A wheel axle on our lab robot needs its outer bearing held just inside the wheel. Take zero on the base plate under the axle, in the plane where the bearing's flange seats; x runs along the robot and y outward.

The bearing is 9 mm in diameter and 4 mm wide, centred 20 mm up, with its flange inboard. The tyre is 54 mm in diameter and 14 mm wide, starting at y = 4. Two 6 mm posts stand at x = ±33, y = 11. M3 screws come up through the base into them and can clamp whatever lies underneath. Two 3 mm dowels stand 3 mm proud of the base at x = ±26.5, y = 7; they set the bearing in line with its partner.

With the robot on one wheel and the drive stalled, the bearing takes up to 50 N. We build 24 of these a year.

The posts already have screws, so the part uses them: its foot lies under both posts and needs no fasteners of its own. The dowels do the locating.

That calls for an L-section, and 30 x 15 x 2 mm aluminium angle provides it. A 72 mm length is sawn off, the wall trimmed to 27 mm and bored 8.99 mm for a press fit. The foot is then notched, drilled and reamed from the same zero, so the bearing and the dowels agree along x. The foot's underside sets the bearing's height.

The foot points outward to reach the posts, straight into the wheel's space. A 44 mm notch cuts it into two tabs. At the foot's top face the tyre is about 40 mm long, so it clears by 1.9 mm at each end. Post holes are 3.2 mm and dowel holes 3.02 mm. The wall ends 2 mm short of the tyre. A 0.3 mm chamfer starts the bearing and the dowels.

The part in build123d (millimetres):

```python
"""Side plate. The origin lies under the axle, on the heel of the angle; the foot points outward."""

from build123d import *

STUD_BORE = 3.2  # close on the M3 screws that come up into the posts
EDGE = 0.3  # lead-in chamfer
DOWEL_SLIP = 3.02
FLOOR_GAP = 4
DECK_T = 3
ANGLE_T = 2
POST_X = 33
POST_Y = 47
BASE_TOP = FLOOR_GAP + DECK_T
POSTS = [(x, y) for y in (-POST_Y, POST_Y) for x in (-POST_X, POST_X)]
RIGHT_POSTS = POSTS[2:]
TYRE_D = 54
AXLE_Z = TYRE_D / 2
WHEEL_NOTCH_X, WHEEL_NOTCH_Y, NOTCH_R = 22, 38.5, 3.5
ANGLE_FOOT = 15
PLATE_H = 27
PLATE_X = 36
PLATE_Y = 36
PLATE_DOWELS = [(-26.5, 43), (26.5, 43)]
BEARING_D = 9
BEARING_SEAT = BEARING_D - 0.01  # N7
FLIP = Rot(180, 0, 0)


def lead_in_hole(d):
    """A through hole whose mouth, at each of the current places, is chamfered."""
    CounterSinkHole(d / 2, d / 2 + EDGE, counter_sink_angle=90)


with BuildPart() as plate:
    with BuildSketch(Plane.YZ):
        Rectangle(ANGLE_T, PLATE_H, align=Align.MIN)
        Rectangle(ANGLE_FOOT, ANGLE_T, align=Align.MIN)
    extrude(amount=PLATE_X, both=True)
    with BuildSketch():
        with Locations((0, WHEEL_NOTCH_Y - PLATE_Y)):
            RectangleRounded(2 * WHEEL_NOTCH_X, 2 * ANGLE_FOOT, NOTCH_R, align=(Align.CENTER, Align.MIN))
    extrude(amount=ANGLE_T, mode=Mode.SUBTRACT)
    with Locations(*((x, y - PLATE_Y) for x, y in RIGHT_POSTS)):
        Hole(STUD_BORE / 2)
    with Locations(*((x, y - PLATE_Y) for x, y in PLATE_DOWELS)), Locations(FLIP):
        lead_in_hole(DOWEL_SLIP)
    with Locations(Plane.XZ), Locations((0, AXLE_Z - BASE_TOP)):
        lead_in_hole(BEARING_SEAT)

result = plate.part
```
